A portable well-camera winch stands on two wheels behind and on a levelling foot under each front corner. This part is the upright at a front corner.

Requirements, with heights from the post's lower end:
- Lower end 90 mm above the floor, upper end at 310 mm.
- Two horizontal rails, 30 mm square, meet it at right angles at the bottom (0 to 30 mm) and two more at the top (280 to 310 mm), flush with its outer faces.
- Rails are held by brackets and plates with M6 screws, on any of the four sides.
- The foot has an M8 stud, 80 mm long, on the post's centre line. Fully out, 20 mm of it stays in the post; it must wind in 50 mm further.
- Up to 900 N upward on one foot.
- Outdoor use, rain and mud.
- 400 a year.

The post needs screw points on all four sides and a deep thread in its end. A 30 mm slotted profile in 6063-T6 gives both: 8 mm slots take M6 nuts at any height, and the core bore of 6.8 mm is already the tap size for M8.

So the part is a length of profile sawn to 310 mm, tapped from below and anodised. One section serves both corners.

The thread runs 74 mm deep. With the foot wound right in, the stud reaches 20 + 50 = 70 mm, which leaves 4 mm at the bottom. Fully out, the remaining 20 mm is two and a half diameters of engagement, enough for a steel stud in aluminium.

Compression doesn't size the post: 900 N on about 350 mm² is under 3 MPa. The 30 mm width comes from the rails that must finish flush with it.

The part in FreeCAD (millimetres):

```python
"""Front post."""

import FreeCAD as App
import Part
from FreeCAD import Vector

PROFILE = 30
PROFILE_CORNER = 2
SLOT_MOUTH = 8.2
SLOT_LIP = 2.1
SLOT_WIDE = 16.5
SLOT_SIDE = 4.7  # depth at which the slot starts to narrow
SLOT_DEEP = 9
CORE_BORE = 6.8  # tap size of M8
CORNER_BORE = 4.2
CORNER_BORE_AT = 11.6
FRAME_H = 310
FOOT_TAP = 74
FOOT_THREAD = 8


def profile_bar(length):
    face, floor = PROFILE / 2, SLOT_WIDE / 2 - (SLOT_DEEP - SLOT_SIDE)
    half = [(face, SLOT_MOUTH / 2), (face - SLOT_LIP, SLOT_MOUTH / 2), (face - SLOT_LIP, SLOT_WIDE / 2), (face - SLOT_SIDE, SLOT_WIDE / 2), (face - SLOT_DEEP, floor)]
    points = [Vector(u, v, 0) for u, v in half + [(u, -v) for u, v in reversed(half)]]
    slot = Part.Face(Part.makePolygon(points + points[:1])).extrude(Vector(0, 0, length))

    bar = Part.makeBox(PROFILE, PROFILE, length, Vector(-face, -face, 0))
    upright = [e for e in bar.Edges if e.BoundBox.ZLength > length / 2]
    bar = bar.makeFillet(PROFILE_CORNER, upright)
    for i in range(4):
        bar = bar.cut(slot.rotated(Vector(0, 0, 0), Vector(0, 0, 1), 90 * i))
    bar = bar.cut(Part.makeCylinder(CORE_BORE / 2, length))
    for x in (-CORNER_BORE_AT, CORNER_BORE_AT):
        for y in (-CORNER_BORE_AT, CORNER_BORE_AT):
            bar = bar.cut(Part.makeCylinder(CORNER_BORE / 2, length, Vector(x, y, 0)))
    return bar


post = profile_bar(FRAME_H)
post = post.cut(Part.makeCylinder(FOOT_THREAD / 2, FOOT_TAP))  # M8 for the foot

result = post
Part.show(result)
```
